The middle stage of a crane fork, 900 mm long, slides 500 mm each way on a fixed base and carries a top stage that does the same. Datum: centreline, mid-length, and the base followers' axis as z = 0; in mm.

- Base walls: outer faces x ±16, tops z 8. Top stage's bars: inner faces x ±58. Both carry 16 mm followers, 12.2 deep, and guide blocks 13.8 deep; the bars' axis is z -0.2.
- Rack, 8 × 16, teeth down, back at z 11; ten M5 screws 95 apart, 4 mm dowels at y ±285.
- Load plate: underside z 23. Two keys, 9 wide and 28 long, hang 4.5 below it at (±13, ∓283) and must stop the top stage 532 out on the rail.
- Chains, 7.7 high, at x ±37.5; runs 33.2 apart about z 1. Sheaves, 29 × 7.6, at (-37.5, -362) and (37.5, 362).
- Underneath: end stops at (±25.5, ±425), 3.5 kN; switch cams at (±50.5, ∓361), each on two M3 screws 64 apart.

At proof: 570 N m, 780 N per follower. Damp; 120 yearly.

Follower pressure, over 9.2 mm of contact, chooses the steel: 0.418 × √(780 × 200,000 / (9.2 × 8)) = 610 MPa. Annealed 304 would begin to yield near 350 MPa. I use 420 bar, bought tempered to a yield of 600 MPa, stress-relieved and straightened, then milled from four sides.

The section is 110 × 42 mm; the chain's two runs measure 40.9 mm over their plates and just fit. A 36 mm channel clears the base walls by 2 mm a side. Inward and outward tracks are 16.2 mm high for 0.2 mm of play, with a 14 mm core between their floors. Bending reaches about 33 MPa.

Chains lie in grooves 10 × 8.5 mm. Each sheave pocket narrows to 8 mm between the tracks, which leaves walls of 2.5 and 3.5 mm to hold the pin. The keys run in 4 mm deep grooves, closed at one end to catch the top stage. A 2.5 mm notch gives each end stop a shoulder, so its screws don't take the blow.

The base's followers meet the ends of the inward tracks each time they run back in. With only 0.2 mm of play, they would knock against square edges, so the upper and lower faces of both inward tracks have a 1 mm × 45° chamfer at each end.

CAD program (CadQuery, mm):

```python
"""Middle rail. z = 0 is its mid-height, 1 above the base followers' axis; ROLLER_Z and RAIL_Z count from the base walls' underside."""

import cadquery as cq

LENGTH = 900  # base, middle rail and top alike
STROKE = 500  # working travel of each stage on the one below, either way
SPARE = 20  # past the travel switches, on to the buffers
TRAVEL = STROKE + SPARE
PITCH = {3: 0.5, 4: 0.7, 5: 0.8, 6: 1, 8: 1.25}
TAP_DRILL = {3: 2.5, 4: 3.3, 5: 4.2, 6: 5, 8: 6.8}
CLEAR = {3: 3.4, 4: 4.5, 5: 5.5, 6: 6.6, 8: 9}
COUNTERBORE = {4: (8, 4.5), 5: (10, 5.5), 6: (11, 6.5)}  # diameter, depth
CHIP_ROOM = 1.6  # pitches of drilled hole under a blind thread
LEAD_IN, EDGE_BREAK = 0.5, 0.3  # the square edges that a hand meets are broken too, by milling or tumbling


def both_ways(*places):
    return sorted(side * p for p in places for side in (-1, 1))


def pair(middle, spacing):
    return [middle - spacing / 2, middle + spacing / 2]


ROLLER_D = 16
ROLLER_Z = 79
RAIL_W, RAIL_H, RAIL_Z, RAIL_CHAMFER = 110, 42, 80, 2
TRACK_PLAY = 0.2
TRACK_TOP = ROLLER_Z + ROLLER_D / 2 - RAIL_Z
TRACK_LOW = TRACK_TOP - ROLLER_D - TRACK_PLAY
TRACK_IN, TRACK_OUT = 30, 44  # floors of the inward and outward tracks
RAMP_L, RAMP_H = 10, 2  # lead the rollers into the outward tracks
TRACK_LEAD, TRACK_LEAD_R = 1, 5  # the inward tracks' end chamfer, and the radius it runs out with
TRACK_LEAD_W = 2 * (TRACK_IN - 3.2)
CHANNEL_W, CHANNEL_TOP = 36, 10
GROOVE_W, CHAIN_X, CHAIN_GROOVE = 10, 37.5, 8.5
STOP_X, STOP_GROOVE = 13, 4
SHEAVE_Y = 362
POCKET_L, POCKET_W, POCKET_R = 56, 10.5, 4.5  # round corners
POCKET_X = CHAIN_X + (GROOVE_W - POCKET_W) / 2
POCKET_DEEP, THROAT_W, THROAT_R = 11, 8, 3.5  # between the tracks the pocket narrows, to leave walls for the pin
SCREW_Y = [95 * (k - 4.5) for k in range(10)]  # rack and side bars
RACK_DOWEL_D = 4
RACK_DOWEL_Y = both_ways(285)
TIGHT_SEAT = 0.02  # under size: P7 round a dowel
TENON_L = 28
TENON_PLAY = 0.1
LOAD_STOP_Y = 283
PIN_HEAD_D = 12
PIN_TIP_D = 6
PIN_TIGHT = 0.025
OUTER_WALL, INNER_WALL = TRACK_OUT - CHAIN_X - THROAT_W / 2, CHAIN_X - THROAT_W / 2 - TRACK_IN
BUFFER_GIVE = 12
STOP_GROOVE_END = TRAVEL + BUFFER_GIVE - LOAD_STOP_Y + TENON_L / 2
RAIL_STOP_L = 26
RAIL_STOP_SCREWS = 13
RAIL_STOP_X, RAIL_STOP_Y, RAIL_THREAD = 25.5, 425, 6.2
NOTCH_L, NOTCH_H = RAIL_STOP_L + TENON_PLAY, 2.5  # across the rail's lip: its shoulder takes the blow
SWITCH_X, SWITCH_Y = 50.5, -160
CAM_FLAT = 28
CAM_SCREWS = 64
CAM_Y = SWITCH_Y + STROKE + 7 + CAM_FLAT / 2  # trips about 4 past the stroke, and holds until the buffer is spent
CAM_HOLES = [(side * SWITCH_X, -side * y) for side in (-1, 1) for y in pair(CAM_Y, CAM_SCREWS)]


def seat(part, plane, points, d, depth, lead=LEAD_IN):
    """A fitting bore with its lead-in."""
    return part.copyWorkplane(cq.Workplane(plane)).pushPoints(points).cskHole(d, d + 2 * lead, 90, depth)


def tapped(level, points, m, depth):
    """Blind threads, upward from a face that looks down."""
    return (
        cq.Workplane("XY", origin=(0, 0, level))
        .pushPoints(points)
        .circle(m / 2)
        .extrude(depth)
        .pushPoints(points)
        .circle(TAP_DRILL[m] / 2)
        .extrude(depth + CHIP_ROOM * PITCH[m])
    )


def stop_groove(side):
    """Open at one end of the rail."""
    middle = side * (STOP_GROOVE_END - LENGTH / 2 - GROOVE_W) / 2
    return (
        cq.Workplane("XY", origin=(side * STOP_X, middle, RAIL_H / 2))
        .slot2D(STOP_GROOVE_END + LENGTH / 2 + GROOVE_W, GROOVE_W, 90)
        .extrude(-STOP_GROOVE)
    )


def sheave_pocket(side, face):
    pocket = cq.Sketch().rect(POCKET_W, POCKET_L).vertices().fillet(POCKET_R)
    return (
        cq.Workplane("XY", origin=(side * POCKET_X, side * SHEAVE_Y, face * RAIL_H / 2))
        .placeSketch(pocket)
        .extrude(-face * POCKET_DEEP)
    )


def sheave_throat(side):
    throat = cq.Sketch().rect(THROAT_W, POCKET_L - 2).vertices().fillet(THROAT_R)
    return (
        cq.Workplane("XY", origin=(side * CHAIN_X, side * SHEAVE_Y, -RAIL_H / 2))
        .placeSketch(throat)
        .extrude(RAIL_H)
    )


w, h = RAIL_W / 2, RAIL_H / 2
near, far = pair(CHAIN_X, GROOVE_W)
half = [
    (CHANNEL_W / 2, CHANNEL_TOP), (CHANNEL_W / 2, TRACK_TOP), (TRACK_IN, TRACK_TOP), (TRACK_IN, TRACK_LOW),
    (CHANNEL_W / 2, TRACK_LOW), (CHANNEL_W / 2, -h), (near, -h), (near, CHAIN_GROOVE - h), (far, CHAIN_GROOVE - h), (far, -h), (w, -h),
    (w, TRACK_LOW), (TRACK_OUT, TRACK_LOW), (TRACK_OUT, TRACK_TOP), (w, TRACK_TOP), (w, h - RAIL_CHAMFER), (w - RAIL_CHAMFER, h),
    (far, h), (far, h - CHAIN_GROOVE), (near, h - CHAIN_GROOVE), (near, h),
]
rail = (
    cq.Workplane("XZ")
    .polyline(half + [(-x, z) for x, z in reversed(half)])
    .close()
    .extrude(LENGTH / 2, both=True)
)

for level, way in ((TRACK_TOP, 1), (TRACK_LOW, -1)):
    lead = (  # the chamfer is longest at the track face
        cq.Workplane(cq.Plane((0, 0, level), (1, 0, 0), (0, 0, way)))
        .pushPoints([(0, y) for y in both_ways(LENGTH / 2 + TRACK_LEAD_R - TRACK_LEAD)])
        .slot2D(TRACK_LEAD_W + 2 * TRACK_LEAD_R, 2 * TRACK_LEAD_R)
        .extrude(2 * TRACK_LEAD, taper=45)
    )
    rail = rail.cut(lead)

for side in (-1, 1):
    for end in (-1, 1):  # ramps
        inner, outer = end * (LENGTH / 2 - RAMP_L), end * LENGTH / 2
        ramp = (
            cq.Workplane("YZ", origin=(side * TRACK_OUT, 0, 0))
            .polyline([(inner, TRACK_LOW), (outer, TRACK_LOW - RAMP_H), (outer, TRACK_TOP + RAMP_H), (inner, TRACK_TOP)])
            .close()
            .extrude(side * (w - TRACK_OUT))
        )
        rail = rail.cut(ramp)
    rail = rail.cut(stop_groove(side))
    for face in (-1, 1):
        rail = rail.cut(sheave_pocket(side, face))
    rail = rail.cut(sheave_throat(side))
    for x, d, wall in ((TRACK_OUT, PIN_HEAD_D, OUTER_WALL), (TRACK_IN + INNER_WALL, PIN_TIP_D, INNER_WALL)):
        outward = cq.Plane((side * x, side * SHEAVE_Y, 0), (0, 1, 0), (side, 0, 0))
        rail = seat(rail, outward, [(0, 0)], d - PIN_TIGHT, wall, EDGE_BREAK)
    notch = (
        cq.Workplane("XY", origin=(side * CHAIN_X / 2, side * RAIL_STOP_Y, -h))
        .box(CHAIN_X, NOTCH_L, NOTCH_H, centered=(True, True, False))
    )
    rail = rail.cut(notch)
    stop_holes = [(side * RAIL_STOP_X, side * y) for y in pair(RAIL_STOP_Y, RAIL_STOP_SCREWS)]
    rail = rail.cut(tapped(NOTCH_H - h, stop_holes, 4, RAIL_THREAD))

rail = rail.cut(tapped(-h, CAM_HOLES, 3, RAIL_THREAD))
top = cq.Plane((0, 0, h), (1, 0, 0), (0, 0, 1))
rail = (
    rail.copyWorkplane(cq.Workplane(top))
    .pushPoints([(0, y) for y in SCREW_Y])
    .cboreHole(CLEAR[5], *COUNTERBORE[5], h)
)
rail = seat(rail, top, [(0, y) for y in RACK_DOWEL_Y], RACK_DOWEL_D - TIGHT_SEAT, h)

result = rail
```
